The arms and waist of a toy robot are driven through clutches, so that a child can force a limb without breaking its gears. This part links the driving disc to the limb and rides up out of the disc on overload. The datum is the disc's flat face, at the foot of its ramps.

- Disc: plain nylon, six ramps of 45 degrees, 0.7 mm high, on a ring from 6.8 to 9.8 mm in diameter.
- Limb: a bore of 10.9 mm with two opposite slots, 2.55 mm wide and 13.3 mm across their ends. The part slides along it and turns with it.
- A 2 mm steel shaft runs through the middle.
- Spring: 8 mm outside diameter. It needs 5.9 mm of length below a stop that lies 7.7 mm above the datum.
- Spring force up to 32 N at rest, 42 N lifted; slip at up to 0.29 N m.
- Greased, indoors.
- 420,000 a year.

The part must slide under load while it passes on 0.29 N m, so I want low friction against a nylon disc. Acetal gives that, and injection moulding forms ramps, lugs and spring seat together.

Six ramps match the disc's. The body is 10.6 mm across, which leaves 0.15 mm all round in the bore. Two lugs, 13 mm across and 2.4 mm wide, run in the slots. At slip each takes about 25 N on a flat of 0.65 x 4.8 mm, or 8 MPa, which acetal bears easily.

The spring sits in a pocket 8.3 mm wide, whose floor is 1.8 mm above the datum; that leaves the 5.9 mm it needs. The pocket's wall is still over 1 mm thick. The part ends 5.5 mm above the datum, so after lifting 0.7 mm it remains 1.5 mm short of the stop. The bore is 2.2 mm, free on the shaft.

The part in CadQuery (millimetres):

```python
"""Clutch dog. The datum, the disc's flat face, is at z = 15; the ramps point down to it."""

import math
import cadquery as cq

DRAFT = 0.7  # degrees
REACH = 70  # beyond every wall
RUNNING = 2.2
CLUTCH_RADIUS = 5.3
CLUTCH_LUG = (6.5, 2.4)
CLUTCH_RAMPS, RAMP_RING, RAMP_HEIGHT, RAMP_ANGLE = 6, (3.4, 4.9), 0.7, 45
CLUTCH_Z, CLUTCH_CAP = (13, 15, 16.8, 20.5, 24.4), (22.7, 23.8)  # heights of the disc's back, the foot of its ramps, the spring's seat, this part's end, the floor of the limb's bore; the spring's stop, from, to
CLUTCH_SPRING = {"wire": 1, "outer": 8, "active_coils": 2, "free_length": 8.1, "fitted_length": round(CLUTCH_CAP[0] - CLUTCH_Z[2], 1)}  # 32 N, 42 N lifted


def ramp():
    """A clutch tooth; those of the disc and the dog interlock."""
    (inner, outer), middle = RAMP_RING, 90 / CLUTCH_RAMPS - 0.1
    run = math.degrees(RAMP_HEIGHT / math.tan(math.radians(RAMP_ANGLE)) / (inner + outer))

    def tooth(half):
        slope = math.tan(math.radians(half))
        return [(inner, -inner * slope), (outer, -outer * slope), (outer, outer * slope), (inner, inner * slope)]

    return (
        cq.Workplane("XY", origin=(0, 0, CLUTCH_Z[1]))
        .polyline(tooth(middle - run)).close()
        .workplane(offset=RAMP_HEIGHT)
        .polyline(tooth(middle + run)).close()
        .loft(ruled=True)
    )


def lugged(z0, z1):
    """The clutch's section, a circle with two lugs."""
    base = cq.Workplane("XY", origin=(0, 0, z0))
    lugs = cq.Sketch().rect(2 * CLUTCH_LUG[0], CLUTCH_LUG[1]).vertices().fillet(0.4)
    return (
        base.circle(CLUTCH_RADIUS).extrude(z1 - z0, taper=DRAFT)
        .union(base.placeSketch(lugs).extrude(z1 - z0, taper=DRAFT))
    )


def make_clutch_dog():
    """Its lugs slide in the driven link's slots; it lifts out of the disc when the link is forced or blocked."""
    foot = CLUTCH_Z[1] + RAMP_HEIGHT
    dog = lugged(foot, CLUTCH_Z[3])
    for k in range(CLUTCH_RAMPS):
        dog = dog.union(ramp().rotate((0, 0, 0), (0, 0, 1), (180 + 360 * k) / CLUTCH_RAMPS))
    seat = (
        cq.Workplane("XY", origin=(0, 0, CLUTCH_Z[2]))
        .circle(CLUTCH_SPRING["outer"] / 2 + 0.15)
        .extrude(CLUTCH_Z[3] - CLUTCH_Z[2], taper=-DRAFT)
    )
    bore = cq.Workplane("XY").circle(RUNNING / 2).extrude(REACH)
    return dog.cut(seat).cut(bore)


result = make_clutch_dog()
```
